- Seals the joint between the case and the cover of a gear reducer against gear oil, which can stand over the joint, at up to about 80 °C.
- All positions in mm from the output axis, x across and y up.
- Both joint faces are flat octagons with corners at (±46.5, −80.5), (±74, −40.5), (±74, 79.5) and (±46.5, 119.5).
- The cover's face has pockets 5 mm deep between its screws and dowels. They start 4 mm inside the outer edge and leave a flat land at least 5 mm wide around the opening.
- The case's opening has corners at (±51.5, −58.5), (±53.5, −25), (±53.5, 75) and (±36.5, 100).
- M8 screws pass at (±27.5, −72.5 and 111.5) and (±66.5, −33.5, 19.5 and 72.5).
- 6 mm dowels stand at (0, −70.5) and (0, 109.5).
- It is laid on by hand over the dowels before the cover closes.
- 5,000 a year, plus spares.

The joint is flat and the oil under little pressure, so a plain sheet does the job. Nitrile-bound fibre resists mineral and common synthetic gear oils at 80 °C. I take it 0.5 mm thick; the screws squeeze it by about 0.1, so it takes up small flatness errors and hardly moves the cover.

One stamping cuts outline, window and holes. The outline follows the rims and the window follows the opening, so no loose edge hangs in the oil. Screw holes are 8.5 and dowel holes 6.5, which lets the sheet drop over the dowels without stretching. They also let it on upside down. Then flaps about 10 mm wide hang across the lower corners of the opening, and the upper corners seal only on the outer 4 mm of the cover's rim. So it is laid with the narrow end of the window up, and no sheet may show in the corners of the opening when the cover goes on.

The narrowest web is 3.25 mm, between the side screws and the outer edge, which is enough to stamp and handle. Inside the holes at least 6.2 mm remains. Where the cover's pockets come closest to the opening, only 5 mm of sheet is clamped to hold the oil back, which is still enough at this low pressure. At the lower corners the whole land narrows to about 9 mm.

The part in FreeCAD (millimetres):

```python
"""Gasket."""

import math

import FreeCAD as App
import Part
from FreeCAD import Vector

EDGE_R = 2
GASKET_T = 0.5
RIM_Y = 19.5  # middle of the rim
RIM = [(46.5, -100), (74, -60), (74, 60), (46.5, 100)]
RIM_SCREWS = [(s * x, RIM_Y + y) for s in (1, -1) for x, y in [(27.5, 92), (66.5, 53), (66.5, 0), (66.5, -53), (27.5, -92)]]
GASKET_HOLE_D = 8.5
GASKET_DOWEL_D = 6.5
GASKET_WINDOW = [(51.5, -58.5), (53.5, -25), (53.5, 75), (36.5, 100)]
RIM_DOWELS = [(0, RIM_Y + 90), (0, RIM_Y - 90)]


def outline(half, radius, y=0):
    """A symmetric section from its right half."""
    points = [Vector(a, b + y, 0) for a, b in half] + [Vector(-a, b + y, 0) for a, b in half[::-1]]
    corners = []
    for i, p in enumerate(points):
        back = (points[i - 1] - p).normalize()
        ahead = (points[(i + 1) % len(points)] - p).normalize()
        half_angle = back.getAngle(ahead) / 2
        length = radius / math.tan(half_angle)
        middle = (back + ahead).normalize() * (radius / math.sin(half_angle) - radius)
        corners.append((p + back * length, p + middle, p + ahead * length))
    edges = []
    for i, (start, middle, end) in enumerate(corners):
        edges.append(Part.LineSegment(corners[i - 1][2], start).toShape())
        edges.append(Part.Arc(start, middle, end).toShape())
    return Part.Face(Part.Wire(edges))


window = outline(GASKET_WINDOW, EDGE_R).extrude(Vector(0, 0, GASKET_T))

gasket = outline(RIM, EDGE_R, RIM_Y).extrude(Vector(0, 0, GASKET_T)).cut(window)
holes = [Part.makeCylinder(GASKET_HOLE_D / 2, GASKET_T, Vector(x, y, 0)) for x, y in RIM_SCREWS]
holes += [Part.makeCylinder(GASKET_DOWEL_D / 2, GASKET_T, Vector(x, y, 0)) for x, y in RIM_DOWELS]
gasket = gasket.cut(holes)

result = gasket
Part.show(result)
```
